Rear half of the case for a robot's battery, which is pulled out sideways by hand for changing. Datum: the middle of the cell block, x forward, y left (the way out), z up.

- Cell block: x ±37, y ±75.6, z ±86.4, with a circuit board on top, y ±45, up to z 96.4. About 4 kg.
- Its socket, 22 wide and 20.2 high, faces left at x 0, z 74.9, and stands out to y 80.
- The front half is bonded to this one at x 0.
- The case slides between two frame plates at x ±46, on rails whose tops are at z −89.2.
- At each end a bar 16 high, with its inner face at y ±80 and its middle at z −45, must hold the battery in and down.
- A door closes the space at about y 120.
- The robot walks, so play must stay within a few tenths. 40 a year.

I print the half in PA12 powder: handle, ribs and bar grooves come in one piece, and PA12 insulates the cells.

The wall is 2.5. The outer face lies at x −45.7, so the case slides with 0.3 to the frame plate, and its floor rests straight on the rail. Inside, the cells have 0.3 at their ends. Three ribs, 2 thick, bridge the 6 mm between the cells and the rear wall, so the block can't shift there. Upward the roof alone wouldn't hold it: its inside is at z 98.4, which is 2.3 above the circuit board when the cells lie on the floor, so only the socket would stop them. It would strike its window after 0.6, which is too much play, and take the blows of all 4 kg. So two more ribs, 6 thick, come from the roof down to z 86.4 at y ±50, on either side of the board; the front half, cut from the same shell, has two like them. They reach from the front and rear walls in to x ±25, over the ends of the cells, and leave the middle free for the leads from the board to the socket. That leaves the cells 0.3, so they meet the ribs before the socket meets its window.

At each end a raised block has a groove 16.4 high and 3 deep for the bar. The bar stops the case sideways and, by the groove's edges, up and down.

The handle is half of a loop on the left end. Its opening is 22 by 74, for three fingers, or four of a narrow hand, and its grip is 8 thick; with the front half it is 16 wide. It ends at y 108, clear of the door. The socket has a window, and a like one opposite is a vent.

The model, in build123d:

```python
"""Battery case rear. The middle of the cell block, the brief's datum, is at z = 267 here."""

import math
from functools import cache
from build123d import *

RIGHT, LEFT = -1, 1
REAR, FRONT = -1, 1
SIDES = {RIGHT: "right", LEFT: "left"}
HALVES = {REAR: "rear", FRONT: "front"}
X = Vector(1, 0, 0)
SUB, CUT_TO = Mode.SUBTRACT, Mode.INTERSECT


def rod(at, way, d, length):
    """A cylinder from a point, for a boss or a hole."""
    return Solid.make_cylinder(d / 2, length, Plane(origin=at, z_dir=way))


def block(x, y, z):
    """A box between pairs of limits."""
    x, y, z = sorted(x), sorted(y), sorted(z)
    return Solid.make_box(x[1] - x[0], y[1] - y[0], z[1] - z[0], Plane(origin=(x[0], y[0], z[0])))


def in_space(axis, at, u, v):
    return Vector({"x": (at, u, v), "y": (u, at, v), "z": (u, v, at)}[axis])


def outline(axis, at, circles):
    """The face inside a belt laid anticlockwise round circles (u, v, radius). A hollow corner has a negative radius, a sharp one none; u and v are the other two of x, y, z."""
    circles = [(*c, 0)[:3] for c in circles]
    spot = lambda c, angle: in_space(axis, at, c[0] + c[2] * math.cos(angle), c[1] + c[2] * math.sin(angle))
    if len(circles) == 1:
        return Face(Wire([Edge.make_circle(circles[0][2], Plane(origin=in_space(axis, at, *circles[0][:2]), z_dir=in_space(axis, 1, 0, 0)))]))
    pairs = list(zip(circles, circles[1:] + circles[:1]))
    normals = [math.atan2(b[1] - a[1], b[0] - a[0]) - math.acos((a[2] - b[2]) / math.dist(a[:2], b[:2])) for a, b in pairs]
    edges = []
    for (a, b), before, after in zip(pairs, normals[-1:] + normals[:-1], normals):
        turn = (after - before) % math.tau - math.tau * (a[2] < 0)
        if a[2]:
            edges.append(Edge.make_three_point_arc(spot(a, before), spot(a, before + turn / 2), spot(a, after)))
        edges.append(Edge.make_line(spot(a, after), spot(b, after)))
    return Face(Wire(edges))


def slab(axis, span, circles, mode=Mode.ADD):
    """Extrudes an outline along an axis between two limits."""
    return extrude(outline(axis, min(span), circles), max(span) - min(span), dir=in_space(axis, 1, 0, 0), mode=mode)


def pad(u, v, r):
    """The corners of a rounded rectangle between pairs of limits."""
    (u0, u1), (v0, v1) = sorted(u), sorted(v)
    return [(u0 + r, v0 + r, r), (u1 - r, v0 + r, r), (u1 - r, v1 - r, r), (u0 + r, v1 - r, r)]


CAGE = (46, 54)  # inner and outer faces of the front and back plates
CELL_LENGTH = 70
CELL_PITCH = 21.6
CELLS = (7, 8)
BATTERY_Z = 267
PACK = (CELLS[0] * CELL_PITCH / 2, CELLS[1] * CELL_PITCH / 2, CELL_LENGTH / 2 + 2)  # half width, height and depth of the cell block
BATTERY_PLAY, BATTERY_WALL = 0.3, 2.5
BATTERY_ROOM = (BATTERY_Z - PACK[1] - BATTERY_PLAY, BATTERY_Z + PACK[1] + 12)
BATTERY_PLUG = ((-11, 11), (80, 98), (330, 352))  # at the pack's left end, behind the door
BAR_Z, BAR = 222, (16, 4)  # a bar across each end holds the pack in and down: its height, width and thickness
PLATE_EDGE = 80  # half width of the plates beside the battery


@cache
def battery_shell():
    (w, _, d), (low, high), face = PACK, BATTERY_ROOM, CAGE[0] - BATTERY_PLAY
    inside, end = w + BATTERY_PLAY, w + BATTERY_PLAY + BATTERY_WALL
    with BuildPart() as shell:
        slab("x", (-face, face), pad((-end, end), (low - BATTERY_WALL, high + BATTERY_WALL), 6))
        slab("x", (-8, 8), pad((inside - 12, end + 30), (238, 326), 12))  # the handle
        slab("x", (-8, 8), pad((end, end + 22), (245, 319), 6), SUB)
        slab("x", (BATTERY_WALL - face, face - BATTERY_WALL), pad((-inside, inside), (low, high), 3.5), SUB)
        add([block((s * d, s * (face - 1)), (y - 1, y + 1), (low - 1, high + 1)) for s in HALVES for y in (-32, 0, 32)])
        add([block((s * 25, s * (face - 1)), (y - 3, y + 3), (BATTERY_Z + PACK[1], high + 1)) for s in HALVES for y in (-50, 50)])  # they hold the cells down, on either side of the circuit board
        for s in SIDES:  # the bars lie in these grooves
            add(block((-30, 30), (s * inside, s * (PLATE_EDGE + 3)), (BAR_Z - BAR[0] / 2 - 3, BAR_Z + BAR[0] / 2 + 3)))
            add(block((-30, 30), (s * PLATE_EDGE, s * 90), (BAR_Z - BAR[0] / 2 - 0.2, BAR_Z + BAR[0] / 2 + 0.2)), mode=SUB)
            add(block(*[(a - BATTERY_PLAY, b + BATTERY_PLAY) for a, b in (BATTERY_PLUG[0], sorted((s * w, s * end)), BATTERY_PLUG[2])]), mode=SUB)  # for the socket, and a vent opposite
    return shell.part


half = REAR
shell = battery_shell()
across = X
s = half
at = 0

with BuildPart() as half:
    add(shell)
    add(rod(across * at, across * s, 2000, 1000), mode=CUT_TO)

result = half.part
```
